In a small worm gearbox, the bronze wheel sits on a 12 mm seat of its shaft. Beyond it the shaft drops to 8 mm and enters a ball bearing of 8 × 19 × 6 mm. A 2 mm space remains between the wheel's face and the bearing, and something must pass the wheel's side thrust to the bearing's inner ring without touching the outer one. The worm is driven with 0.70 N m at its peak and has a pitch radius of 7 mm. Wheel, shaft and bearing ring turn together in grease. Four a year.

Side thrust on the wheel equals the worm's tangential force: 0.70 / 0.007 = 100 N.

The two faces need different diameters, so the collar is stepped. A flange of 16 mm, 1.4 mm thick, reaches past the wheel's 12 mm bore and bears on solid metal. A 10 mm land, 0.6 mm high, meets the bearing's inner ring only and holds the flange off the outer ring. Together they fill the 2 mm.

After its edges are broken, the land still has about 12 mm² of contact, so the pressure stays under 9 MPa. Phosphor bronze carries that easily. The bore is 8.1 mm, free on the shaft, because the collar is held between its neighbours and needs no fit. It is turned and drilled from bar, then parted off.

The part in CadQuery (millimetres):

```python
"""Thrust collar, drawn in its place along the shaft: the bearing's face is at z = -38, the wheel's at z = -36."""

import cadquery as cq

LEAD_IN = 0.4

THRUST_COLLAR = [(10, -38, -37.4), (16, -37.4, -36)], [(8.1, -38, -36)]

outside, inside = THRUST_COLLAR
(d_small, bottom, shoulder), (d_large, _, top) = outside
bore = inside[0][0]

# the short steps have a lead-in of a quarter of their length
c_small = min(LEAD_IN, (shoulder - bottom) / 4)
c_large = min(LEAD_IN, (top - shoulder) / 4)

half_section = [
    (bore / 2 + LEAD_IN, bottom),
    (d_small / 2 - c_small, bottom),
    (d_small / 2, bottom + c_small),
    (d_small / 2, shoulder),
    (d_large / 2, shoulder),
    (d_large / 2, top - c_large),
    (d_large / 2 - c_large, top),
    (bore / 2 + LEAD_IN, top),
    (bore / 2, top - LEAD_IN),
    (bore / 2, bottom + LEAD_IN),
]

result = cq.Workplane("XZ").polyline(half_section).close().revolve(360, (0, 0, 0), (0, 1, 0))
```
